The spring mechanism of an indoor circuit breaker sits between two 10 mm steel plates whose inner faces are 190 mm apart; three equal bars space the plates and tie the mechanism to the frame, two against an upright 3 mm sheet wall and one on a 4 mm sheet floor. The plates have 11 mm holes for each bar, 12.5 mm from the edge that touches wall or floor, and the sheets have 11 mm holes 30 and 160 mm from the left plate's inner face. With the breaker closed, its pole linkage lifts the mechanism with about 5.5 kN; 2,400 bars are needed a year.

Each bar joins two plates end to end and a sheet along its side, so it needs square ends and a flat flank. Bright square S235 bar brings the flank ready made. It is only sawn, faced to 190 mm and tapped. A round bar would touch the sheet along a line.

A 25 mm section puts the flank flush with the plates' edges, 12.5 mm from the hole's centre.

Each end has an M10 thread 18 mm deep. With its run-out and the drill's point, that hole stops at 23.6 mm, before the cross thread that begins 25 mm from the end. The two M10 cross threads go right through, 30 mm from either end, so either end can go left.

If one end of the floor's bar took the whole lift alone, 5.5 kN would pull at 30 mm from the cross thread. Beside that hole 15 x 25 mm of steel remain, which would bend with 106 MPa.

CAD program (CadQuery, mm):

```python
"""Tie bar."""

import cadquery as cq

THREADS = {3: (0.5, 2.5), 4: (0.7, 3.3), 5: (0.8, 4.2), 6: (1, 5), 8: (1.25, 6.8), 10: (1.5, 8.5), 12: (1.75, 10.2), 16: (2, 14)}  # pitch, core drill
POINT = 0.3

PLATE_L = -64
PLATE_R = 126
SPAN = PLATE_R - PLATE_L
TIE = 25
TIE_TAP = 18
TIE_BOLT_XS = (-34, 96)


def tap(d, depth):
    """Blind threads; the core hole runs two pitches further, and ends in the drill's point."""
    pitch, core = THREADS[d]
    end = depth + 2 * pitch
    return (
        cq.Workplane("XZ")
        .polyline([(0, 0), (d / 2, 0), (d / 2, depth), (core / 2, depth), (core / 2, end), (0, end + POINT * core)])
        .close()
        .revolve(360, (0, 0), (0, 1))
    )


def cross_hole(d, z, length=140):
    """A hole across the Z axis, right through the bar, for the thread that takes a bolt from wall or floor."""
    return cq.Workplane("YZ", origin=(0, 0, z)).circle(d / 2).extrude(length / 2, both=True)


end_tap = tap(10, TIE_TAP)

result = (
    cq.Workplane("XY")
    .box(TIE, TIE, SPAN, centered=(True, True, False))
    .cut(end_tap)
    .cut(end_tap.mirror("XY", (0, 0, SPAN / 2)))
)
for x in TIE_BOLT_XS:
    result = result.cut(cross_hole(10, x - PLATE_L))
```
